- Closes the head of a desk toy from below and joins it to the body. The head slides on from the rear, one way round only, and must then resist a 70 N upward pull and 1 m drops.
- Datum: middle of the head's underside; y rearward, z up, mm.
- Head: room 61.8 wide, y -26 to 26.4. Four Ø4 bosses for 2 mm screws, 6 long, end at z 13.5, at x ±24, y -13 and 19.
- Body roof: top at z -1; underside at z -3.4 at y 22, falling to -3.66 at y -8.
- Slot in the roof: 16.2 wide, from the rear to y -8.1, its front corners cut by 2.5 at 45°.
- Two Ø4 bosses in the body face rearward at x ±7.5, z -9, y -7.9, for 2 mm screws.
- A lead passes through; its plug measures 6.6 × 2.6.
- 30,000 a year.

Sliding on from the rear suggests a neck with lugs that hook under the roof. The neck is 16 mm square with 2 mm walls, and its cut front corners match the slot, so it goes home one way only.

Each lug stands out 2.8 mm and is 2.2 thick. If the two take the whole pull, each bends with 35 × 1.4 = 49 N mm, or 49 / 12.9 = 4 MPa. A ramp on each rises to the roof's underside and draws a 34 × 28 collar down onto the top, which removes rattle. The neck's front wall runs on down to z -12 as a tab for the two screws.

Four wells rise to the head's bosses; their 1.5 mm floors leave 4.5 mm of thread. Ribs 7 high join the wells and stiffen the 1.6 mm plate.

The plug's diagonal is 7.1 mm, so the wire hole is Ø8.

It is moulded in ABS. Steel reaching down through two windows in the plate forms the tops of the lugs.

The model, in CadQuery:

```python
"""Head base."""

from math import radians, tan
import cadquery as cq

DRAFT = 0.5
SHUT_OFF = 3.5  # where steel shuts on steel
ROOT_R = 0.4  # at the foot of bosses
LEAD_IN = 0.3
WEB = 1.3
SEAM = 0.15  # a side, round covers and panels
CLEAR_D = 2.2
WELL_D, WELL_WALL, WELL_FLOOR = 4.6, 1.1, 1.5  # sunk screw seats
BODY_W, BODY_D, BODY_H = 65, 56, 72
FRONT, REAR = -BODY_D / 2, BODY_D / 2
ROOM_R = 0.8
ROOF_T, ROOF_END = 2.4, 22  # the roof is thicker where the head hangs on it
NECK_GAP = 1
HEAD_DRAFT = 1
HEAD_WALL = 1.6
BASE_T = 1.6
WINDOW_T = 1.0
LEDGE_T = 1.0
HEAD_ROOM_FRONT = FRONT + WINDOW_T + LEDGE_T
HEAD_SCREW_X, HEAD_SCREW_Y = 24, (-13, 19)
HEAD_SCREWS = [(x, y) for x in (-HEAD_SCREW_X, HEAD_SCREW_X) for y in HEAD_SCREW_Y]
BASE_RIB_Y, BASE_RIB_H = 9.2, 7
HEAD_BOSS_Z = 13.5
NECK_W, NECK_WALL, NECK_BORE = 16, 2.0, 8
LUG_W, LUG_T, LUG_Z, LUG_RAMP_W = 2.8, 2.2, -3.85, 1.0
NECK_KEY = 2.5  # its front corners are cut, so that it goes home one way round only
NECK_SCREW_X, NECK_SCREW_Z, TAB_END = 7.5, -9, -12
NECK_SCREWS = [(x, NECK_SCREW_Z) for x in (-NECK_SCREW_X, NECK_SCREW_X)]
COLLAR_W, COLLAR_D, COLLAR_WALL, COLLAR_R = 34, 28, 1.4, 3


def at_z(z):
    return cq.Workplane("XY", origin=(0, 0, z))


def lean(length, angle=DRAFT):
    """What a drafted face gains over that length."""
    return length * tan(radians(angle))


def oblong(w, h, r):
    return cq.Sketch().rect(w, h).vertices().fillet(r)


def roof_underside(y):
    return BODY_H - ROOF_T - lean(ROOF_END - y)


def lug_windows():
    """The steel that comes down through the head base to form the top of each lug, and the cut corners of the neck."""
    height = BASE_T - LUG_Z
    grown = lean(height, SHUT_OFF)
    window = (
        at_z(BASE_T)
        .center((NECK_W + LUG_W) / 2, 0)
        .rect(LUG_W + 2 * grown, NECK_W + 2 * grown)
        .extrude(-height, taper=SHUT_OFF)
    )
    corner = [(NECK_W / 2 + x, y - NECK_W / 2) for x, y in ((-NECK_KEY, 0), (NECK_KEY, 0), (0, NECK_KEY))]
    key = (
        at_z(BASE_T)
        .polyline(corner)
        .close()
        .offset2D(grown, "intersection")
        .extrude(-height, taper=SHUT_OFF)
    )
    return window.union(key).mirror("YZ", union=True)


side, seat_z = BODY_W / 2 - HEAD_WALL - SEAM, HEAD_BOSS_Z - WELL_FLOOR
neck_h, hollow = LUG_T - LUG_Z, NECK_W - 2 * NECK_WALL
front, rear = HEAD_ROOM_FRONT + SEAM, REAR - HEAD_WALL - SEAM

base = (
    cq.Workplane("XY")
    .center(0, (front + rear) / 2)
    .rect(2 * side, rear - front)
    .extrude(BASE_T, taper=HEAD_DRAFT)
    .edges("not (<Z or >Z)")
    .fillet(ROOM_R)
)

# Collar that stands on the body's roof
collar = (
    cq.Workplane("XY")
    .placeSketch(oblong(COLLAR_W, COLLAR_D, COLLAR_R))
    .extrude(-NECK_GAP)
    .cut(
        cq.Workplane("XY")
        .placeSketch(oblong(COLLAR_W - 2 * COLLAR_WALL, COLLAR_D - 2 * COLLAR_WALL, COLLAR_R - COLLAR_WALL))
        .extrude(-NECK_GAP)
    )
)
base = base.union(collar)

# Square neck, with a lug on each side and the wire passage
neck_lean = lean(neck_h)
neck = cq.Workplane("XY").rect(NECK_W + 2 * LUG_W, NECK_W).extrude(-neck_h, taper=DRAFT)
passage = (
    at_z(-neck_h)
    .placeSketch(oblong(hollow + 2 * neck_lean, hollow + 2 * neck_lean, 1 + neck_lean))
    .extrude(neck_h, taper=DRAFT)
)
base = (
    base.union(neck.cut(passage))
    .cut(lug_windows())
    .cut(cq.Workplane("XY").circle(NECK_BORE / 2).extrude(BASE_T))
)

# A ramp on each lug rises to the underside of the roof, and draws the collar down as the neck slides home
ramp = [(y, roof_underside(y) - BODY_H - NECK_GAP) for y in (NECK_W / 2 - LEAD_IN, 0)]
rib = (
    cq.Workplane("YZ")
    .polyline([(-NECK_W / 4, LUG_Z), (ramp[0][0], LUG_Z), *ramp])
    .close()
    .extrude(LUG_RAMP_W / 2, both=True)
)
for x in (-(NECK_W + LUG_W) / 2, (NECK_W + LUG_W) / 2):
    base = base.union(rib.translate((x, 0, 0)))

# The neck's front wall goes on down as a tab, which two screws clamp to the body
tab = (
    at_z(-neck_h)
    .center(0, (NECK_WALL - NECK_W) / 2)
    .rect(NECK_W + 2 * LUG_W - 2 * neck_lean, NECK_WALL - 2 * neck_lean)
    .extrude(TAB_END + neck_h, taper=DRAFT)
)
neck_holes = (
    cq.Workplane("XZ", origin=(0, -NECK_W / 2, 0))
    .pushPoints(NECK_SCREWS)
    .circle(CLEAR_D / 2)
    .extrude(-NECK_WALL)
)
base = base.union(tab).cut(neck_holes)

# Screw wells
well_h = HEAD_BOSS_Z - BASE_T
wells = (
    at_z(BASE_T)
    .pushPoints(HEAD_SCREWS)
    .circle(WELL_D / 2 + WELL_WALL + lean(well_h))
    .extrude(well_h, taper=DRAFT)
)
base = (
    base.union(wells)
    .edges()
    .filter(lambda e: e.IsClosed() and abs(e.Center().z - BASE_T) < 0.01 and abs(e.Center().x) > NECK_BORE)
    .fillet(ROOT_R)
)

# ribs that carry a pull from the wells to the neck
rib_foot = WEB + 2 * lean(BASE_RIB_H)
cross_ribs = (
    at_z(BASE_T)
    .pushPoints([(0, -BASE_RIB_Y), (0, BASE_RIB_Y)])
    .rect(2 * HEAD_SCREW_X, rib_foot)
    .extrude(BASE_RIB_H, taper=DRAFT)
)
side_ribs = (
    at_z(BASE_T)
    .pushPoints([(x, sum(HEAD_SCREW_Y) / 2) for x in (-HEAD_SCREW_X, HEAD_SCREW_X)])
    .rect(rib_foot, HEAD_SCREW_Y[1] - HEAD_SCREW_Y[0])
    .extrude(BASE_RIB_H, taper=DRAFT)
)
base = base.union(cross_ribs.union(side_ribs))

well_bores = (
    cq.Workplane("XY")
    .pushPoints(HEAD_SCREWS)
    .circle(WELL_D / 2 + lean(seat_z))
    .extrude(seat_z, taper=DRAFT)
)
screw_holes = at_z(seat_z).pushPoints(HEAD_SCREWS).circle(CLEAR_D / 2).extrude(WELL_FLOOR)
base = base.cut(well_bores).cut(screw_holes)

result = base
```
